This is the adjusting screw that throttles braking air in a cylinder's end cap. Depths run inward from the cap's side face. A fixed stainless ring with an M4.5x0.5 thread fills the first 6 mm. Below it is a 6 mm bore, 15 mm deep, that ends in a cone down to a 2 mm hole; the hole's edge, at 15.7 mm, is the seat. Air enters the bore from the side between 12 and 14 mm.

The screw must close the seat fully, open to about 2 mm² at its normal setting, and hold that setting under vibration. Peaks reach 20 bar, and however far it is unscrewed it must not come out. An O-ring 4.2 x 1 seals it. It is set with a small key from outside and may stand 1 mm proud at most. Yearly number: 40,000.

Safety comes from a 5.9 mm collar, too wide for the M4.5 thread. Screwed out, it meets the ring's inner face. A 20 bar peak on the 6 mm bore pushes with only 57 N.

Brass C360 turns cleanly on a bar lathe and doesn't gall in a stainless thread. Cone, collar, groove and thread are cut in one chucking, so the cone meets the seat squarely.

The cone has a 30 degree included angle and a 1.2 mm tip. At the normal setting it stands 1.5 mm off the seat, three turns, which opens about 2 mm². There is 0.5 mm more to the stop, where the top stands just that far proud. Shut, the collar ends at 11.8 mm and leaves the side inlet clear.

The collar's groove is 4.4 mm across, which squeezes the O-ring about 20%. Its friction and the fine thread hold the setting. A 2.05 mm hexagon socket takes a 2 mm key.

The part in CadQuery (millimetres):

```python
"""Cushion needle."""

from math import cos, radians, tan
import cadquery as cq

DRILL_POINT = 140
RETAINER_L = 6
NEEDLE_THREAD, NEEDLE_PITCH = 4.5, 0.5
NEEDLE_KEY, NEEDLE_KEY_L, NEEDLE_PILOT, NEEDLE_PILOT_L = 2.05, 2.5, 2.1, 3  # for a 2 mm key and 0.3 N m
NEEDLE_OUT, NEEDLE_IN = 0.5, 1.5  # travel from the preset
VALVE_D = 6
VALVE_DEPTH = 15
SEAT_D = 2
COLLAR_D, COLLAR_L, STEM_D, TIP_D, CONE_ANGLE = VALVE_D - 0.1, 3.8, 3, 1.2, 15
NEEDLE_GLAND_D, NEEDLE_GLAND_W, NEEDLE_RELIEF_D = 4.4, 1.4, 3.7
COLLAR_Z = -RETAINER_L - NEEDLE_OUT
NEEDLE_GLAND_Z = COLLAR_Z - (COLLAR_L + NEEDLE_GLAND_W) / 2


def point(d):
    """Length of a drill's point."""
    return d / 2 / tan(radians(DRILL_POINT / 2))


def cone_z(d):
    """Where the needle's cone has this diameter; screwed right in, it touches the seat's edge."""
    seat = NEEDLE_IN - VALVE_DEPTH - point(VALVE_D - SEAT_D)
    return seat + (d - SEAT_D) / 2 / tan(radians(CONE_ANGLE))


NEEDLE_TOP = [(NEEDLE_RELIEF_D, 0), (NEEDLE_THREAD, (NEEDLE_RELIEF_D - NEEDLE_THREAD) / 2),
              (NEEDLE_THREAD, COLLAR_Z), (COLLAR_D, COLLAR_Z)]
NEEDLE_TIP = [(TIP_D, cone_z(TIP_D)), (STEM_D, cone_z(STEM_D)), (STEM_D, COLLAR_Z - COLLAR_L), (COLLAR_D, COLLAR_Z - COLLAR_L)]


def ring(section):
    """A closed section of (diameter, z), revolved."""
    return (
        cq.Workplane("XZ")
        .polyline([(d / 2, z) for d, z in section])
        .close()
        .revolve(360, (0, 0, 0), (0, 1, 0))
    )


def turned(contour):
    """All that lies between a contour and the axis."""
    return ring([(0, contour[0][1]), *contour, (0, contour[-1][1])])


def band(inner, outer, z, width):
    return ring([(inner, z), (outer, z), (outer, z + width), (inner, z + width)])


def drilled(d, depth):
    """A hole from z = 0 down, with the drill's point."""
    return ring([(0, 0), (d, 0), (d, -depth), (0, -depth - point(d))])


key = cq.Workplane("XY").polygon(6, NEEDLE_KEY / cos(radians(30))).extrude(-NEEDLE_KEY_L)

result = (
    turned(NEEDLE_TOP + NEEDLE_TIP[::-1])
    .cut(band(NEEDLE_RELIEF_D, VALVE_D, COLLAR_Z, 2 * NEEDLE_PITCH))
    .cut(band(NEEDLE_GLAND_D, VALVE_D, NEEDLE_GLAND_Z, NEEDLE_GLAND_W))
    .cut(drilled(NEEDLE_PILOT, NEEDLE_PILOT_L))
    .cut(key)
)
```
